Each levelling castor of a 166 kg laboratory furnace needs a seat under the base frame, where a lengthwise rail 40 mm wide runs centrally over the castor's swivel axis and a 40 mm cross member meets it from the inner side. The castor's top plate is 73 mm square and 4 mm thick, with four 7 mm holes at 58 mm centres both ways for M6 screws put in from below; the skirt round the base comes within 40.5 mm of the swivel axis. On an uneven floor two diagonal castors may carry everything, 814 N each, with the wheel touching the floor 31 mm from the swivel axis; 240 seats are needed a year, for indoor use.

The castor's screws are 58 mm apart and the rail is only 40 mm wide, so they can't go into the rail. A plate wider than the rail has to hold them. It is laser-cut from 8 mm S235, tapped, welded under the frame and powder coated with it.

At 76 mm square it reaches 1.5 mm past the castor's plate on every side and stays at least 2.5 mm from the skirt. The four M6 threads go right through and come out 29 - 3 - 20 = 6 mm clear of the rail and the cross member, so the frame doesn't block tap or screw.

The 8 mm gives each screw eight turns of thread. Bending asks for less: with the wheel 11 mm outside the rail's edge, 814 N x 11 mm = 9 N·m on a section modulus of 76 x 8²/6 = 811 mm³, or 11 N/mm².

CAD program (CadQuery, mm):

```python
"""Castor pad."""

import cadquery as cq

CASTOR_BOLTS = 58
PAD, PAD_T = 76, 8

result = (
    cq.Workplane("XY")
    .box(PAD, PAD, PAD_T, centered=(True, True, False))
    .edges("|Z")
    .fillet(5)
    .faces(">Z")
    .workplane()
    .rarray(CASTOR_BOLTS, CASTOR_BOLTS, 2, 2)
    .hole(6)
)
```
